- Purpose: a shelf under the navigation computer of an outdoor robot, which also keeps spray from below off it.
- Computer: 290 x 180 mm, 2.6 kg, with four feet for M6 screws at ±80 mm across and ±100 mm along, measured from its centre.
- Support: two slotted rails, 30 mm wide, run lengthwise under the screw lines at ±80 mm. Their slots take M6 nuts anywhere, and their tops are level.
- Room, centred on the computer: 350 mm across between the mast's uprights. The opening below is 250 mm long, between two cross bars level with the rails. Posts stand on the front bar, flush with its inner face.
- Load: the computer's weight, three times over in bumps, and a technician's hand on the edge.
- Hands and cables pass along its edges.
- One per robot, 20 a year.

The rails lie directly under the computer's screws. Each screw can pass through foot and plate into a slot nut, so the plate is clamped rather than bent, and the computer's 77 N in a bump goes straight into the rails. The plate mainly has to cover the opening.

I make it 340 x 246 mm, which leaves 5 mm at each upright, 2 mm to the posts in front and a 2 mm gap at the cross bar behind. That shuts out most of the spray and still lets the plate go in from above.

It is 3 mm thick 5052, which stands weather well. The thickness is for the 75 mm that overhangs each rail, where a hand may press. The plate stays flat and is laser-cut with four 6.6 mm holes and 6 mm corner radii. Its edges are chamfered 0.3 mm on both sides for hands and cables, then it is anodised. The program leaves these chamfers out of the solid, so the order must name them.

The part in FreeCAD (millimetres):

```python
"""Deck plate."""

import FreeCAD as App
import Part
from FreeCAD import Vector

CLEARANCE = {3: 3.4, 4: 4.5, 5: 5.5, 6: 6.6, 8: 9, 10: 10.5, 12: 12.5}


def corners(x, y):
    return [(-x, -y), (x, -y), (x, y), (-x, y)]


BAR = 30
FRONT_JOIST_X = 80
MAST_RAIL_Y = (690, 1060)
MAST_BAR_Y = MAST_RAIL_Y[1] - BAR / 2
DECK_PLATE_T = 3
COMPUTER_Y = 905
COMPUTER_EARS = corners(FRONT_JOIST_X, 100)
DECK_PLATE = (340, 2 * (MAST_BAR_Y - BAR / 2 - 2 - COMPUTER_Y))


def plate(length, width, thickness, corner, *patterns):
    """A rectangle with round corners, and holes as (points, diameter)."""
    body = Part.makeBox(length, width, thickness, Vector(-length / 2, -width / 2, 0))
    upright = [e for e in body.Edges if e.BoundBox.ZLength > thickness / 2]
    body = body.makeFillet(corner, upright)
    for points, d in patterns:
        for x, y in points:
            body = body.cut(Part.makeCylinder(d / 2, thickness + 2, Vector(x, y, -1)))
    return body


result = plate(*DECK_PLATE, DECK_PLATE_T, 6, (COMPUTER_EARS, CLEARANCE[6]))
Part.show(result)
```
